Two of these face each other and squeeze a pair of 5 mm steel balls, 17 mm apart, to make a lockable joint in a small bench stand. An M4 screw midway between the balls pulls the pair together with 600 N, and each ball must then hold 0.15 N m at a friction of 0.15, yet spin and swing when the screw is half a turn slack. Stems up to 3.5 mm thick leave the balls between the plates and widen to as much as 10 mm from 6 mm off the ball's centre; the yearly need is 360,000, for use near soldering irons and flux.

This plate is a beam loaded in the middle. Each ball pushes back with 300 N at 8.5 mm from the screw: 2,550 N mm. Across the 4.3 mm screw hole, a plate 10.5 mm wide and 1.9 mm thick has a section modulus of 3.7 mm³, so it bears about 690 MPa. Soft steel would stay bent. I blank it from C45 strip, harden and temper it, and nickel-plate it.

Each seat is a 3 mm hole with its edge coined to the ball's shape, so the ball lies 0.65 mm deep on a smooth land. Grip is 2 x 0.15 x 390 N x 1.6 mm = 0.19 N m.

The seats are dished 0.7 mm towards the balls. Flat plates would stand only 3.6 mm apart and leave a 3.5 mm stem no room to lean; dished, they open to 5 mm at their edges. The round ends reach 5.25 mm past the ball's centre, short of where the stems widen.

CAD program (FreeCAD, mm):

```python
"""Link plate."""

from math import sqrt

import FreeCAD as App
import Part
from FreeCAD import Vector

BALL_D = 5
PLATE_T, PLATE_W, PLATE_EDGE_R, SEAT_PITCH = 1.9, 10.5, 0.4, 17
SEAT_D, DISH_D, DISH_H, DISH_R, SCREW_HOLE_D = 3, 9, 0.7, 3, 4.3
COIN = 0.2  # each seat's edge is coined this deep to the ball's shape, so that the ball lies 0.65 deep on a smooth land
LINK_HALF = sqrt(BALL_D**2 - SEAT_D**2) / 2 - COIN + DISH_H + PLATE_T  # from the balls to a plate's outer face
SEATS = [Vector(-SEAT_PITCH / 2, 0, 0), Vector(SEAT_PITCH / 2, 0, 0)]

dishes = [Part.makeCone(DISH_D / 2, SEAT_D / 2, DISH_H, seat) for seat in SEATS]
balls = [Part.makeSphere(BALL_D / 2, seat + Vector(0, 0, LINK_HALF)) for seat in SEATS]

x, y = SEAT_PITCH / 2, PLATE_W / 2
slot = Part.Wire([
    Part.LineSegment(Vector(-x, -y, 0), Vector(x, -y, 0)).toShape(),
    Part.Arc(Vector(x, -y, 0), Vector(x + y, 0, 0), Vector(x, y, 0)).toShape(),
    Part.LineSegment(Vector(x, y, 0), Vector(-x, y, 0)).toShape(),
    Part.Arc(Vector(-x, y, 0), Vector(-x - y, 0, 0), Vector(-x, -y, 0)).toShape(),
])
plate = (
    Part.Face(slot)
    .extrude(Vector(0, 0, PLATE_T))
    .fuse([dish.translated(Vector(0, 0, PLATE_T)) for dish in dishes])
    .cut(dishes)
    .removeSplitter()
)
dish_edges = [
    edge
    for edge in plate.Edges
    if isinstance(edge.Curve, Part.Circle) and abs(edge.Curve.Radius - DISH_D / 2) < 0.01
]
plate = plate.makeFillet(DISH_R, dish_edges)
bottom = min(plate.Faces, key=lambda face: face.CenterOfMass.z)
plate = plate.makeFillet(PLATE_EDGE_R, bottom.OuterWire.Edges)

seat_holes = [Part.makeCylinder(SEAT_D / 2, LINK_HALF, seat) for seat in SEATS]
screw_hole = Part.makeCylinder(SCREW_HOLE_D / 2, LINK_HALF)
plate = plate.cut(seat_holes).cut(balls).cut(screw_hole).removeSplitter()

result = plate
Part.show(result)
```
